Keep water out of a rescue boat's battery bay: this seal lies between a flat aluminium cover of 640 x 370 mm, with 15 mm corners, and a moulded polyethylene seat. The seat is flat from the cover's edge inwards to about 600 x 330 mm, where it slopes away. Hard collars, 9 mm across, hold the gap at 2 mm, each on a flange 20 mm across that stands 0.4 mm proud of the seat. There are twenty of them, and from the cover's centre they stand at x = 0, ±102.8, ±205.7 and ±308.5 mm on both long sides (y = ±173.5), and at y = 0 and ±86.75 on both short sides (x = ±308.5). The seat is moulded, not machined, so the seal must follow its unevenness, after years of sun and salt water too. The cover comes off for battery work and goes back on the same seal. 300 are needed a year.

A moulded seat is never quite flat, so I want something that closes at low pressure: closed-cell EPDM sponge, which doesn't soak up water and stands weather. At 3 mm free thickness the 2 mm gap squeezes it by a third, and the collars stop anyone from crushing it further. Over the collars' flanges only 1.6 mm is left, which squeezes it by 47%; such sponge still bears that.

It is one frame, cut on a steel-rule die, so there is no joint to leak. The outside matches the cover. The window is 594 x 324 mm with 12 mm corners, which makes the band 23 mm wide and runs it about 3 mm past the seat's inner edge, so the whole flat is used.

The twenty holes are 9.5 mm, a quarter of a millimetre clear round each collar, so the sponge can't creep on top and spoil the stop. Outside each hole 6.75 mm of sponge remains, but 5.3 mm at the four rounded corners. Inside each hole, about 4 mm is backed by the flat, and that is the narrowest part of the seal.

CAD program (CadQuery, mm):

```python
"""Hatch gasket."""

import cadquery as cq

INSERT_COLLAR = {3: 7, 4: 9, 5: 10}  # by screw thread: the diameter of the hard collars that stop the gasket's squeeze
GASKET_T = 3
GASKET_HOLE = {d: collar + 0.5 for d, collar in INSERT_COLLAR.items()}
HATCH_L = 640
HATCH_W = 370
HATCH_R = 15
HATCH_RIM = 23
OPENING_R = 12
HATCH_WINDOW = (HATCH_L - 2 * HATCH_RIM, HATCH_W - 2 * HATCH_RIM)  # in its gasket
HATCH_SCREWS = [((HATCH_L - HATCH_RIM) * i / 6, (HATCH_W - HATCH_RIM) * j / 4) for i in range(-3, 4) for j in range(-2, 3) if abs(i) == 3 or abs(j) == 2]


def oblong(length, width, radius, thick):
    return cq.Workplane("XY").rect(length, width).extrude(thick).edges("|Z").fillet(radius)


d = 4
thick = GASKET_T
outline = oblong(HATCH_L, HATCH_W, HATCH_R, thick)
window = oblong(*HATCH_WINDOW, OPENING_R, thick)
screws = cq.Workplane("XY").pushPoints(HATCH_SCREWS).circle(GASKET_HOLE[d] / 2).extrude(thick)

result = outline.cut(window).cut(screws)
```
